- This lid covers the tank compartment on top of a robot. Staff lift it off by hand at each filling.
- Datum: the compartment's upper edge, a level ring 376.8 mm outside and 370.8 inside. The lid rests on it and should run flush with its outside.
- In the middle the lid carries the fog outlet, about 0.4 kg. The outlet's spigot, 88 across, goes down through the lid, and its 146 mm flange lies on the lid's top, which must be 7 mm above the datum.
- Four small centring pieces join its underside near the edge, between radii of 166 and 184 mm.
- Tank handles below reach up to 9 mm under the datum.
- Splashes of disinfectant, wiping, and being put down on floors.
- One on each robot, 300 robots a year.

A shallow disc of this size at 300 a year is a job for thermoforming. The sheet is ABS, 2.8 mm thick when formed, and white like the compartment. A hollow tool shapes the outside, which is the side that must match: the rim ends at 376.8 mm, flush with the edge it stands on. Routing trims the rim and opens the middle.

The top is flat, so the outlet's flange and the centring pieces find plain faces to bond on. The 7 mm rim turns down through a 6 mm corner and stiffens the disc's edge. The wall stands edge on edge with the compartment, 2.8 on 3 mm, so the lid itself can't centre; that is left to the pieces beneath. The hole is 88.4 mm, 0.2 clear of the spigot all round. The rim leans out by 1.6°, so the lid leaves the tool.

The part in FreeCAD (millimetres):

```python
"""Tank lid, the way up it is used. The compartment's upper edge, from which the brief measures, lies at z = 777."""

import math
import FreeCAD as App
import Part
from FreeCAD import Vector

GAP = 0.4  # by which the hole is wider than the outlet's spigot, on the diameter
TANK_COVER_SEAM = 777
TANK_COVER_TOP = 784
TANK_LID = ((0, TANK_COVER_TOP), (188.2, TANK_COVER_TOP, 6), (188.4, TANK_COVER_SEAM))
TANK_LID_T = 2.8
COLLAR_SPIGOT_R = 44


def turned(corners):
    _, (top_r, top, radius), (rim_r, rim) = corners
    body = Part.makeCone(rim_r, top_r, top - rim, Vector(0, 0, rim))
    edges = [e for e in body.Edges if abs(e.CenterOfMass.z - top) < 1e-3]
    return body.makeFillet(radius, edges)


def inset(profile, wall):
    """The profile one wall further in."""
    (_, top), (top_r, _, radius), (rim_r, rim) = profile
    slope = (rim_r - top_r) / (top - rim)
    inner_top = top - wall
    inner_rim_r = rim_r - wall * math.hypot(1, slope)
    inner_top_r = inner_rim_r - slope * (inner_top - rim)
    return ((0, inner_top), (inner_top_r, inner_top, radius - wall), (inner_rim_r, rim))


def dish(profile, wall):
    return turned(profile).cut(turned(inset(profile, wall)))


lid = dish(TANK_LID, TANK_LID_T)
hole = Part.makeCylinder(
    COLLAR_SPIGOT_R + GAP / 2,
    TANK_COVER_TOP - TANK_COVER_SEAM + 2,
    Vector(0, 0, TANK_COVER_SEAM - 1),
)

result = lid.cut(hole)
Part.show(result)
```
